One plate carries the house air, vacuum and water connections of a wafer grinder, at the back of a steel niche of 560 x 435 mm whose inside corners have a 2 mm radius. From the niche's centre, with x toward the machine's rear, it is screwed to four M4 nuts at x ±268, ±205 mm high, and covers an opening of 530 x 385 mm. Five valves with M20 necks sit 95 mm up at x −161, −63, 35, 133 and 231 mm; their handles reach 44 mm and take 1 N m. Below them, 152 mm down, come an M16, an M14 and two M22 fittings and a water inlet with a 24 mm body, held by four M3 screws on a 49 mm circle; a further M16 return fitting sits at x −231 mm. Drips of water are possible. Needed: 40 a year.

Nothing here needs a bend: the plate is a flat carrier with many holes in set places, which is mostly laser work. I take 2 mm DC01 steel and powder-coat it against drips.

At 556 x 431 mm it is 2 mm smaller than the niche on every side. That keeps its edges off the bend radius, so it lies flat on the ledge, and it still laps the opening by 13 mm at the sides and 23 mm above and below.

Each fitting's hole is 0.5 mm wider than its thread or body: 20.5 mm for the valves, then 16.5, 14.5, 22.5 and 24.5 mm. The water inlet has no nut of its own, so four 4.2 mm holes round it take self-clinching M3 nuts.

Four M4 screws are ample: 1 N m on a handle that reaches 44 mm is a push of only 1 / 0.044 = 23 N.

CAD program (CadQuery, mm):

```python
"""Utility plate."""

import cadquery as cq


def row(pitch, count, about=0):
    return [about + pitch * (k - (count - 1) / 2) for k in range(count)]


CLEAR = {3: 3.4, 4: 4.5, 5: 5.5, 6: 6.6, 8: 9, 10: 11, 12: 13.5, 16: 17.5}
CLINCH_HOLE = {3: 4.2, 4: 5.4, 5: 6.4}  # self-clinching nuts, behind a sheet
SHEET, BEND = 2, 2
NICHE_W = 560
NICHE_H = 435
NICHE_SCREWS = [(x, y) for x in (-268, 268) for y in (-205, 205)]
PORT_PITCH, VALVE_UP, PORT_UP = 98, 95, -152
PORTS = row(PORT_PITCH, 5, 35)  # cooling water, vacuum, air, sub air, grinding water
RETURN_PORT = PORTS[0] - 70  # cooling water return


plate = (
    cq.Workplane("XY")
    .rect(NICHE_W - 2 * BEND, NICHE_H - 2 * BEND)
    .extrude(-SHEET)
    .edges("|Z")
    .fillet(2)
)
plate = plate.pushPoints(NICHE_SCREWS).hole(CLEAR[4])
plate = plate.pushPoints([(x, VALVE_UP) for x in PORTS]).hole(20.5)
for x, d in zip((RETURN_PORT, *PORTS), (16.5, 16.5, 14.5, 22.5, 22.5, 24.5)):
    plate = plate.pushPoints([(x, PORT_UP)]).hole(d)

inlet_screws = (
    cq.Workplane("XY", origin=(PORTS[4], PORT_UP, 0))
    .polarArray(49 / 2, 45, 360, 4)
    .circle(CLINCH_HOLE[3] / 2)
    .extrude(-SHEET)
)
plate = plate.cut(inlet_screws)

result = plate
```
